We need the support that carries a spray drone's battery between its two side rails. Take x across from the middle, y aft from the battery's front face, and z up from the bolt line.

The rails' inner faces stand at x = ±200. Each has two M5 threads, at y = 60 and 116, z = 0. The battery is a rigid box, 344 wide and 148 deep, of 14.7 kg, and its base must sit at z = -113. The liquid tank's top lies below, so stay above z = -122. Keep clear of the first 18 mm in y, where the battery's socket is.

The same bolts hold a 4 mm guide plate against your inner face at each end, from y = 51 to 125 and z = -46 to 10. Back it fully.

The load is 1.5 g, about 216 N. Spray and wash water get in. 20,000 a year.

The battery hangs 113 mm below its bolts, so the natural shape is a U: two walls on the rails and a floor between them. One strip of 2 mm 5052-H32 does it, stamped flat with its holes, bent twice and anodised against the spray. The inside bend radius is 4 mm, twice the thickness, which this temper takes.

The floor's underside ends at z = -115, 7 mm above the tank limit. The strip is 112 mm wide, from y = 18 to 130, so it backs the guides and stays clear of the socket.

The battery is rigid and bears near its ends, about 30 mm from the walls. Each side sees 108 N × 30 mm = 3.2 N m, or 43 MPa across the full width. The middle of the floor carries little, so three 70 mm windows take out weight there and let water through. They end 43 mm short of the walls, where the bending is.

CAD program (build123d, mm):

```python
"""Battery tray. Drawn in the aircraft's place: the battery's front face is at y = -176, and the bolt line at z = 645."""

import math
from build123d import *

DRAFT = 1.5
RAIL_X = (200, 240)
BATTERY_Z = (532, 802)
TRAY_Y, TRAY_T, TRAY_BOLT_Z = (-158, -46), 2, 645
X, Y, Z = Vector(1, 0, 0), Vector(0, 1, 0), Vector(0, 0, 1)
CUT = Mode.SUBTRACT
ACROSS_Y = Plane((0, 0, 0), x_dir=X, z_dir=-Y)  # sketched in x and z; its height runs to -y


def tan(degrees):
    return math.tan(math.radians(degrees))


def both_sides(half, axis=0):
    """An outline from its half, mirrored in x (axis 0) or in y (axis 1)."""
    return [*half, *[tuple(-v if k == axis else v for k, v in enumerate(p)) for p in half[::-1] if p[axis]]]


def outline(points, plane=Plane.XY, height=0, inset=0):
    """A sketch through (u, v) or (u, v, corner radius), moved in by inset."""
    if sum(a[0] * b[1] - b[0] * a[1] for a, b in zip(points, [*points[1:], points[0]])) < 0:
        points = points[::-1]
    spots, path = [Vector(p[0], p[1], height) for p in points], []
    for k, p in enumerate(points):
        come, go = (spots[k] - spots[k - 1]).normalized(), (spots[(k + 1) % len(spots)] - spots[k]).normalized()
        corner, turn = spots[k] + Z.cross(come + go) * (inset / (1 + come.dot(go))), math.atan2(come.cross(go).Z, come.dot(go))
        if len(p) > 2 and p[2]:
            r = max(p[2] - inset * math.copysign(1, turn), 0.2)
            reach, bulge = r * math.tan(abs(turn) / 2), r / math.cos(turn / 2) - r
            path.append((corner - come * reach, corner + (go - come).normalized() * bulge, corner + go * reach))
        else:
            path.append((corner,))
    edges = []
    for here, there in zip(path, [*path[1:], path[0]]):
        edges += [Edge.make_three_point_arc(*here)] if len(here) > 1 else []
        edges += [Edge.make_line(here[-1], there[0])] if (here[-1] - there[0]).length > 1e-6 else []
    return Face(Wire(edges)).transform_shape(plane.reverse_transform)


def pad(points, start, end, draft=DRAFT, plane=Plane.XY, mode=Mode.ADD, inset=0):
    """Extrudes an outline from start to end, narrowing by the draft."""
    if not draft:
        return extrude(outline(points, plane, start, inset), amount=end - start, dir=plane.z_dir, mode=mode)
    return loft([outline(points, plane, start, inset), outline(points, plane, end, inset + abs(end - start) * tan(draft))], ruled=True, mode=mode)


def peg(at, along, d, length, draft=DRAFT):
    """A round boss or core pin, d across at its foot."""
    plane = Plane(Vector(at), z_dir=Vector(along))
    return Solid.make_cone(d / 2, d / 2 - length * tan(draft), length, plane) if draft else Solid.make_cylinder(d / 2, length, plane)


CLEAR = {3: 3.4, 4: 4.5, 5: 5.5, 6: 6.6, 8: 9}
TRAY_BOLT_Y = (TRAY_Y[0] + 42, TRAY_Y[1] - 14)
TRAY_TOP, TRAY_RADIUS, TRAY_WINDOWS = TRAY_BOLT_Z + 10, 4, [(-120, 70), (0, 70), (120, 70)]

x, z, t = RAIL_X[0], BATTERY_Z[0] - TRAY_T, TRAY_T
with BuildPart() as tray:
    pad(both_sides([(x, z, TRAY_RADIUS + t), (x, TRAY_TOP), (x - t, TRAY_TOP), (x - t, z + t, TRAY_RADIUS)]), -TRAY_Y[0], -TRAY_Y[1], 0, ACROSS_Y)
    add([*[peg((-x, y, TRAY_BOLT_Z), X, CLEAR[5], 2 * x, 0) for y in TRAY_BOLT_Y], *[peg((at, sum(TRAY_Y) / 2, z), Z, d, t, 0) for at, d in TRAY_WINDOWS]], mode=CUT)

result = tray.part
```
